Two upright side frames carry a model helicopter's engine, tank and mast on the cage below. One shape must fit both sides. Datum: the mast axis and the line of the cage screws; x aft, z up.

- Cage: M3 at x = ±72, z = 0; 150 N up at each in a hard landing.
- Engine mount: M4 at (−25, 17) and (−25, 34).
- Mast bearing block: M3 at (±13, 108).
- M3 also at (72, 108), (85, 99) and (48, 102) for a tie, the boom stays and a tank bracket, and at (−14.5, 97), (−14.5, 78) and (−32, 46) for a metal brace.
- Tank: rubber grommets, 25 mm waist, 2 mm groove, at (66, 29) and (66, 65).
- Crossing the frame's plane: the fan housing, x −77 to −25, from z = 80 up; the fuel needle, 9 mm, at (−78, 63); on the left side the exhaust pipe, 18 mm, at (−92, 19); the main gear, x −35 to 35, from z = 124 up.
- Four a year.

All the neighbours attach from the side, so a flat plate does it, and four a year are best routed from sheet without a tool. I choose 2 mm phenolic laminate, which fits the grommets' groove and is light.

The outline follows what crosses the plane. Ahead of the mast the plate steps down under the fan housing, about 3 mm clear, and stops at x = −42 behind the fuel needle. Only a tongue 16 mm high runs on to the front cage screw. That tongue is the weakest place: 150 N × 30 mm over 2 × 16² / 6 = 85 mm³ gives 53 MPa, about half of what such laminate takes in bending.

Four round windows and a slot take out weight between the screw rows. M3 holes are 3.2 mm and M4 holes 4.2. With no features on either face, the same plate serves both sides.

The model, in CadQuery:

```python
"""Lower frame, drawn flat: x runs aft from the mast axis and y up, with the cage screws at y = 279; z is the thickness."""

import cadquery as cq

BEARER_SCREW_X = 72
BEARER_SCREW_Z = 279
PLATE_T = 2
BLOCK_Z, BLOCK_H, BLOCK_SCREW_X = (382, 506), 10, 13
FRAME_TIE, STRUT_AT, HEADER_BOLT = (72, 387), (85, 378), (48, 381)
TANK_PEGS = [(66, 308), (66, 344)]
TANK_GROMMET = (19, 25, 31, PLATE_T, 2)
MOUNT_SCREWS, BRACE_SCREWS = [(-25, 296), (-25, 313)], [(-14.5, 376), (-14.5, 357), (-32, 325)]
SIDES = (-1, 1)

BLOCK_SCREWS = [[(s * BLOCK_SCREW_X, z + BLOCK_H / 2) for s in SIDES] for z in BLOCK_Z]
FRAME_SCREWS = BLOCK_SCREWS[0] + [FRAME_TIE]
BRACE_WINDOWS = [((-3, 368), 15), ((22, 368), 15), ((-5, 306), 18), ((21, 306), 18)]
BRACE_SLOT = ((-4, 337), 24, (20, 337), 24)

edge = [(-82, 269), (-82, 285), (-42, 285), (-42, 352), (-20, 358), (-20, 394), (78, 394), (93, 376), (93, 362), (87, 354), (87, 294), (106, 285), (106, 269)]
plate = (
    cq.Workplane("XY")
    .polyline(edge).close()
    .extrude(PLATE_T)
    .edges("|Z").fillet(4)
    .faces(">Z").workplane(origin=(0, 0, PLATE_T))
)
for at, d in BRACE_WINDOWS + [(peg, TANK_GROMMET[1]) for peg in TANK_PEGS]:
    plate = plate.pushPoints([at]).hole(d)

(slot_x0, slot_y), slot_d, (slot_x1, _), _ = BRACE_SLOT
slot = (
    cq.Workplane("XY")
    .center((slot_x0 + slot_x1) / 2, slot_y)
    .slot2D(slot_x1 - slot_x0 + slot_d, slot_d)
    .extrude(PLATE_T)
)

result = (
    plate.cut(slot)
    .faces(">Z").workplane(origin=(0, 0, PLATE_T))
    .pushPoints(FRAME_SCREWS + BRACE_SCREWS + [STRUT_AT, HEADER_BOLT] + [(s * BEARER_SCREW_X, BEARER_SCREW_Z) for s in SIDES])
    .hole(3.2)
    .pushPoints(MOUNT_SCREWS)
    .hole(4.2)
)
```
